Design the axle of a robot's elbow. It turns with the forearm, and three 2 mm cables enter it at one end and leave through its side. Distances are from that end.

- Bearings with an 8 mm bore sit at 3 to 8 mm and at 75 to 80 mm.
- A belt pulley is centred on it from 16 to 22 mm, and the hollow elbow body grips it from 22 to 30 mm and from 60 to 67 mm. The belt loads the first bearing with up to 80 N.
- A nylon bush, 6 mm outside with a 5 mm hole, lines the entry.
- The cables leave into a channel in the elbow body between 27 and 37 mm, all to one side.
- An M3 screw with a 2 mm dog point comes in at 64 mm, 125° round from that side, counterclockwise as seen from the entry, and must fix the axle both lengthwise and in turn.

It may be 100 mm long. Fifty a year, dry rooms, moving cables.

Cables have to pass where the bearings sit, so the axle is a tube: 8 mm outside for the bearings, 6 mm inside for the bush. Stainless 304 needs no coating that would spoil the ground outside or flake onto the cables.

The bending is greatest at the pulley's edge, toward the first bearing. The 80 N act 10.6 mm out, and 850 N mm / 34.4 mm³ gives 25 MPa. The weak place is the cable window, which leaves only some 15 mm³. Even if all the bending ran on to it, 850 N mm / 15 mm³ gives 57 MPa. The steel yields at about 200 MPa, so the thin wall is enough.

The cable window is 5 mm wide and 12 mm long, centred 32 mm from the entry. It cuts one side only and lies past the pulley, where the bending falls off. Rounded slot ends and tumbled edges protect the sheaths.

A 2.1 mm hole at 64 mm, 125° from the window, takes the dog point. One screw so sets both position and angle, and the window always meets its channel. The tube is 92 mm long and stands 12 mm past the second bearing.

CAD program (build123d, mm):

```python
"""Elbow axle. The cables enter at z = 92, from where the brief measures, and their window faces +x."""

import math
from build123d import *

BORE_EDGE, TUBE_EDGE = 0.4, 0.25  # chamfers of turned pieces
DOG_HOLE = 2.1
ELBOW_DOG_Y = -13
ELBOW_DOG_TILT = 35
ELBOW_AXLE_Y = 5
ELBOW_AXLE = (8, 6, 92, 5, 12, 14, ELBOW_DOG_Y - ELBOW_AXLE_Y, 90 + ELBOW_DOG_TILT)
X = Vector(1, 0, 0)
Y = Vector(0, 1, 0)


def spots(points, at, out):
    """Places on a face that looks along out; points lie on the other two axes, and each place's z points out."""
    k = [abs(v) for v in out].index(1)
    return [Location(Plane((*p[:k], at, *p[k:]), x_dir=Y if k == 0 else X, z_dir=out)) for p in points]


BELOW = (Align.CENTER, Align.CENTER, Align.MAX)
CUT = Mode.SUBTRACT


def cross(x):
    """Sketch in y and z; extrudes toward +x."""
    return Plane.YZ.offset(x)


def holes(points, at, out, d, depth, lead_in=0):
    with Locations(spots(points, at, out)):
        Cylinder(d / 2, depth, align=BELOW, mode=CUT)
        if lead_in:
            Cone(d / 2, d / 2 + lead_in, lead_in, align=BELOW, mode=CUT)


def outline(*points):
    """A polygon, whichever way round its corners are given."""
    area = sum(p[0] * q[1] - q[0] * p[1] for p, q in zip(points, points[1:] + points[:1]))
    with BuildSketch() as shape:
        Polygon(*(points if area > 0 else points[::-1]), align=None)
    return shape.sketch


def turned(*profile):
    """A body of revolution about z, from corners (radius, z)."""
    with BuildPart() as body:
        with BuildSketch(Plane.XZ):
            add(outline(*profile))
        revolve(axis=Axis.Z)
    return body.part


def bored(profile, bore, edge=BORE_EDGE):
    """A turned outside with a through bore, chamfered at both ends."""
    r, length = bore / 2, profile[-1][1]
    return turned((r, edge), (r + edge, 0), *profile, (r + edge, length), (r, length - edge))


def tube_profile(d, length, edge):
    return (d / 2 - edge, 0), (d / 2, edge), (d / 2, length - edge), (d / 2 - edge, length)


def tube(d, bore, length, edge=TUBE_EDGE):
    """Along z from 0, with chamfered ends."""
    return bored(tube_profile(d, length, edge), bore, edge)


def window_floor(bore, width):
    """How far from the axis the cutter stops, once it is through the wall."""
    return math.floor(math.sqrt(bore ** 2 - width ** 2) - 1) / 2


def axle(d, bore, length, width, window, middle, dog, turn):
    """A ground tube along z. The cables leave by the window on +x, and a screw's dog point clocks and places it."""
    with BuildPart() as body:
        add(tube(d, bore, length))
        with BuildSketch(cross(window_floor(bore, width))):
            with Locations((0, length / 2 + middle)):
                SlotOverall(window, width, rotation=90)
        extrude(amount=d, mode=CUT)
        with Locations(Rot(0, 0, turn)):
            holes([(0, length / 2 + dog)], d / 2, X, DOG_HOLE, d / 2)
    return body.part


result = axle(*ELBOW_AXLE)
```
